The handle of a child's toy grabber has a hard core, and it needs a covering that is kind to the hand. 50,000 a year.

The core is a beam 7.8 mm square. Take its top hole as datum, with X to the rear and Y up. The core runs from Y = 3.9 down to −99.9 mm, and seen from the side its ends are round, 3.9 mm in radius. Cover its front, foot and back. Cheeks at the top and foot of the handle leave 8.2 mm across.

The covering hangs on five cross-shaped axles, 3.8 mm over arms 1.5 mm thick, which run across the handle. They are at X = −8 with Y = 0, −8 and −16, and at X = 8 with Y = 0 and −16.

A lever's foot comes to rest against the front at X = −12, Y = −62, with up to 50 N. A child pushes the axles in with less than 50 N. Soft-plastic cavities here end at 120 mm.

A flexible strip wrapped round the core covers three sides in one piece. TPU is soft to hold and grips the axles by itself. The strip has 28 round cells, 7.6 mm across and 7.8 mm wide, joined by necks 2.5 mm thick. Every cell has a cross hole 0.2 mm tighter than the axle's tips, with a chamfered mouth.

Moulding it straight and bending it later fails at the foot. There one neck turns about 56°, while these necks are meant for 25°. So it is moulded in its final U, about 111 mm tall, which also fits the 120 mm cavity. A plain two-plate tool is enough, because every hole runs the same way. Only the four gate dimples lie across the pull. They are 0.35 mm deep with 45° sides, and soft TPU springs off them.

At the lever's stop the cells stand 0.3 to 0.4 mm off the core. The 50 N closes that gap and passes straight into the beam, so the necks don't carry it. Lower down the back, the strip stands up to 2.9 mm clear and gives under the palm.

CAD program (FreeCAD, mm):

```python
"""Grip strip."""

import math
import FreeCAD as App
import Part
from FreeCAD import Vector

PITCH = 8.0
PLAY = 0.2
WIDTH = PITCH - PLAY  # a beam's square section, and the width of a strip
LEAD_IN = 0.3  # the chamfer at the mouths of holes and on the ends of axles
AXLE_D = 3.8
AXLE_ARM = 1.5
GRIP_FIT = 0.2  # interference over an axle's tips
SNUG_FIT, SLIP_FIT = 0.02, 0.1  # a strip lies lightly on an axle's flanks; a hard piece's walls stand clear of it
STRIP_CELLS = 28
CELL_D, CELL_EDGE_R = 7.6, 0.4
NECK = 2.5
NECK_R = 0.65
NECK_BLANK = (2.4, 3.2)  # the bridge between two cells, before its waist is rounded
SHOT_CELLS = 7  # a gate's dimple lies on one side of the strip, in the middle of every seven cells
DIMPLED_CELLS, DIMPLE_D, DIMPLE_DEPTH = tuple(range(SHOT_CELLS // 2 + 1, STRIP_CELLS, SHOT_CELLS)), 3.0, 0.35
GRIP_HOLES = 13
GRIP_BOW_FRONT = (0, 0, 0, 0, 0, 0, 0, 0, 0.1, 0.8, 1.3, 1.5, 0.8)  # how far each cell's middle lies beyond one pitch from the beam's middle line, from the top; at 0 the cell clears the beam by 0.3 mm
GRIP_BOW_REAR = (0, 0, 0, 0, 0.6, 1.1, 1.6, 2.0, 2.3, 2.5, 2.6, 2.3, 1.2)


def heading(x, y):
    return math.degrees(math.atan2(y, x))


def cross_hole(soft=False):
    """The section of an axle's hole: tight in a soft strip, which gives way itself, and clear of the axle in a hard piece, which this is not."""
    size, arm = (AXLE_D - GRIP_FIT, AXLE_ARM - SNUG_FIT) if soft else (AXLE_D + SLIP_FIT, AXLE_ARM + SLIP_FIT)
    s, a = size / 2, arm / 2
    corners = [(s, -a), (s, a), (a, a), (a, s), (-a, s), (-a, a),
               (-s, a), (-s, -a), (-a, -a), (-a, -s), (a, -s), (a, -a)]
    points = [Vector(x, y, 0) for x, y in corners]
    return Part.Face(Part.makePolygon(points + points[:1]))


def rectangle(length, width, z):
    x, y = length / 2, width / 2
    points = [Vector(-x, -y, z), Vector(x, -y, z), Vector(x, y, z), Vector(-x, y, z)]
    return Part.makePolygon(points + points[:1])


def cross_mouth():
    """The chamfer round the mouth of a cross hole, from Z = 0 down."""
    length, width = AXLE_D - GRIP_FIT + 2 * LEAD_IN, AXLE_ARM + 2 * LEAD_IN
    depth = LEAD_IN + PLAY
    arms = []
    for x, y in ((length, width), (width, length)):
        top = rectangle(x, y, 0)
        bottom = rectangle(x - 2 * depth, y - 2 * depth, -depth)
        arms.append(Part.makeLoft([bottom, top], True, True))
    return arms[0].fuse(arms[1])


def both_faces(width):
    """The two faces of a piece that is so wide along Z, each with its Z outward."""
    return [
        App.Placement(Vector(0, 0, 0), App.Rotation(Vector(1, 0, 0), turn))
        * App.Placement(Vector(0, 0, width / 2), App.Rotation())
        for turn in (0, 180)
    ]


def grip_cells():
    """Down the front of the grip beam, round its foot and up its back; the origin is the beam's top hole."""
    foot = (GRIP_HOLES - 1 + math.sin(math.radians(60))) * PITCH
    front = [Vector(-PITCH - bow, -k * PITCH, 0) for k, bow in enumerate(GRIP_BOW_FRONT)]
    rear = [Vector(PITCH + bow, -k * PITCH, 0) for k, bow in enumerate(GRIP_BOW_REAR)]
    centres = [*front, Vector(-PITCH / 2, -foot, 0), Vector(PITCH / 2, -foot, 0), *rear[::-1]]
    ways = [after - before for before, after in zip(centres[:1] + centres, centres[1:] + centres[-1:])]
    return [
        App.Placement(centre, App.Rotation(Vector(0, 0, 1), heading(way.x, way.y)))
        for centre, way in zip(centres, ways)
    ]


cells = grip_cells()

section, mouth = cross_hole(soft=True), cross_mouth()
necks = []
for a, b in zip(cells, cells[1:]):
    step = b.Base - a.Base
    middle = (a.Base + b.Base) * 0.5
    necks.append(App.Placement(middle, App.Rotation(Vector(0, 0, 1), heading(step.x, step.y))))

cell = Part.makeCylinder(CELL_D / 2, WIDTH, Vector(0, 0, -WIDTH / 2))
cell = cell.makeFillet(CELL_EDGE_R, [e for e in cell.Edges if isinstance(e.Curve, Part.Circle)])
cell = cell.cut(section.translated(Vector(0, 0, -WIDTH)).extrude(Vector(0, 0, 2 * WIDTH)))
for face in both_faces(WIDTH):
    cell = cell.cut(mouth.transformed(face.toMatrix()))

length, width = NECK_BLANK
blank = Part.makeBox(length, width, WIDTH, Vector(-length / 2, -width / 2, -WIDTH / 2))
pieces = [cell.transformed(place.toMatrix()) for place in cells]
pieces += [blank.transformed(neck.toMatrix()) for neck in necks]
part = pieces[0].multiFuse(pieces[1:]).removeSplitter()

cuts = []
for neck in necks:
    for side in (1, -1):
        centre = neck.multVec(Vector(0, side * (NECK / 2 + NECK_R), 0))
        cuts.append(Part.makeCylinder(NECK_R, 2 * WIDTH, centre - Vector(0, 0, WIDTH)))
dimple = Part.makeCone(
    DIMPLE_D / 2 - DIMPLE_DEPTH,
    DIMPLE_D / 2 + DIMPLE_DEPTH,
    2 * DIMPLE_DEPTH,
    Vector(0, -CELL_D / 2 + DIMPLE_DEPTH, 0),
    Vector(0, -1, 0),
)
for number in DIMPLED_CELLS:
    cuts.append(dimple.transformed(cells[number - 1].toMatrix()))

result = part.cut(cuts).removeSplitter()
Part.show(result)
```
